Enamelled wire is wound straight onto the three-pole steel core of a small motor. A part at each end of the core must keep it off the steel edges. Datum: the core's end face and axis, with poles at 0°, 120° and 240°.

- Core: 23 mm across, 7 mm long, 7 mm hub, stems 3.4 mm wide, shoes starting 9.3 mm out. Each shoe spans 100°; its underside is flat to 4.4 mm either side of the pole's middle, then runs straight to a tip 0.8 mm thick. The part must not turn on it.
- Wire: 0.16 mm, 450 turns a pole, filling the slots beyond 4.6 mm radius.
- Shaft: 1.97 mm, passing through.
- Commutator sleeve, at the rear: its face is 1.6 mm from the datum. It has three slots at the pole angles, 1.2 mm wide, open from 2.2 mm radius outwards and 1.55 mm deep, by which it must be kept from turning.
- Spacer, at the front: 3.5 mm across, also 1.6 mm from the datum.
- Heat: 90 °C in steady running.
- Needed: 400,000 a year.

Both ends of the core need the same cover, and only the rear one has a sleeve to key. I use one nylon moulding for both and let the keys stand idle at the front, which saves a second mould. Nylon insulates, and is tough enough for wire pulled tight across it.

A plate 0.8 mm thick follows the core's outline but stands 0.3 mm past the steel into the slots. The wire then bridges from one end plate to the other, clear of the core's edges. At the rim the plate stays 0.3 mm inside the core, out of the air gap.

Three skirts reach 1.5 mm into the slots with 0.05 mm of play and stop it turning. They end at 4.4 mm radius, inside the wire.

A 4 mm hub brings the end to 1.6 mm for sleeve and spacer. Three pegs, 1 mm square, stand 1 mm beyond it to enter the sleeve's slots, and ribs tie them to the hub. The bore is 2.00 mm, free on the shaft.

The part in build123d (millimetres):

```python
"""Insulator."""

from build123d import *

RUN = 0.03
AXLE_D = 2 - RUN
CORE_D = 23
CORE_HUB = 7
TOOTH_W = 3.4
POLE_ANGLES = range(0, 360, 120)
SHOE_X, SHOE_Y, SHOE_ARC, SHOE_TIP = 9.3, 4.4, 50, 0.8
INSULATOR_T, INSULATOR_LAP, INSULATOR_HUB_D, INSULATOR_HUB_L = 0.8, 0.3, 4, 0.8
SKIRT_R, SKIRT_L, SKIRT_PLAY = 4.4, 1.5, 0.05
KEY_R = 2.3
KEY = 1
UP = (Align.CENTER, Align.CENTER, Align.MIN)
OUTWARD = (Align.MIN, Align.CENTER, Align.MIN)


def polar(radius, angle):
    return Vector(radius, 0).rotate(Axis.Z, angle)


def pole_outline(lap):
    """Hub and three anchor-shaped poles; lap is how far the outline stands into the slots."""
    rim, stem = CORE_D / 2 - lap, TOOTH_W / 2 + lap
    tip = polar(rim, SHOE_ARC)
    with BuildSketch() as pole:
        with BuildLine():
            Polyline((0, 0), (0, stem), (SHOE_X - lap, stem), (SHOE_X - lap, SHOE_Y), polar(rim - SHOE_TIP, SHOE_ARC), tip)
            CenterArc((0, 0), rim, 0, SHOE_ARC)
            Line((rim, 0), (0, 0))
        make_face()
        mirror(about=Plane.XZ)
    with BuildSketch() as outline:
        Circle(CORE_HUB / 2 + lap)
        for angle in POLE_ANGLES:
            add(pole.sketch, rotation=angle)
    return outline.sketch


with BuildPart() as insulator:
    Cylinder(INSULATOR_HUB_D / 2, INSULATOR_T + INSULATOR_HUB_L, align=UP)
    extrude(pole_outline(INSULATOR_LAP), INSULATOR_T, dir=(0, 0, 1))
    with BuildSketch(Plane.XY.offset(-SKIRT_L)):  # three skirts reach into the slots and key it to the core
        Circle(SKIRT_R)
        add(pole_outline(SKIRT_PLAY), mode=Mode.SUBTRACT)
    extrude(amount=SKIRT_L + INSULATOR_T)
    with PolarLocations(0, len(POLE_ANGLES)):  # three pegs key the commutator to it
        Box(KEY_R + KEY, KEY, INSULATOR_T + INSULATOR_HUB_L, align=OUTWARD)
    with PolarLocations(KEY_R, len(POLE_ANGLES)):
        Box(KEY, KEY, INSULATOR_T + INSULATOR_HUB_L + KEY, align=OUTWARD)
    Hole((AXLE_D + RUN) / 2)

result = insulator.part
```
